Rain can run in beside the stop button of an outdoor machine, down to the hole through which its switch stands. This seal keeps that water off the circuit board. Datum: the board's top face and the switch's axis.
- The switch is sealed itself; its body is 8.5 mm square and rises from the board.
- The floor of the button's guide lies 1.4 mm above the board. The switch passes it through a hole 9.1 mm square. The guide is 29 mm across outside.
- The seal goes over the switch before the board is screwed up against the guide, and must stay in place until then.
- It must not bow the board or hinder the switch.
- 60,000 a year.

The gap is fixed at 1.4 mm and the board is thin, so the seal must be soft. I take closed-cell foam, 2 mm thick. The fitted gap squeezes it by 30 %, enough to close against both faces with little push on the board.

A flat ring of foam is simply die-cut from self-adhesive sheet, and the adhesive holds it on the board during assembly.

The square hole is 8.2 mm, 0.3 less than the switch, so the foam grips the body and stops water that creeps down its sides. The outside is a plain 24 mm circle. It stays within the guide's 29 mm, and leaves more than 5 mm of foam between the guide's hole and the edge, even at the corners. Being round, it can go on in any of four positions.

The part in FreeCAD (millimetres):

```python
"""Stop gasket."""

import FreeCAD as App
import Part
from FreeCAD import Vector

STOP_GUIDE = 24
GASKET = 2
STOP_SWITCH = 8.5


def stop_gasket_hole():
    side = STOP_SWITCH - 2 * 0.15
    hole = Part.makeBox(side, side, GASKET, Vector(-side / 2, -side / 2, 0))
    upright = [e for e in hole.Edges if e.BoundBox.ZLength > GASKET / 2]
    return hole.makeFillet(0.5 - 0.15, upright)


# between the key board and the floor of the button's guide, tight round the sealed switch
gasket = Part.makeCylinder(STOP_GUIDE / 2, GASKET)
gasket = gasket.cut(stop_gasket_hole())

result = gasket
Part.show(result)
```
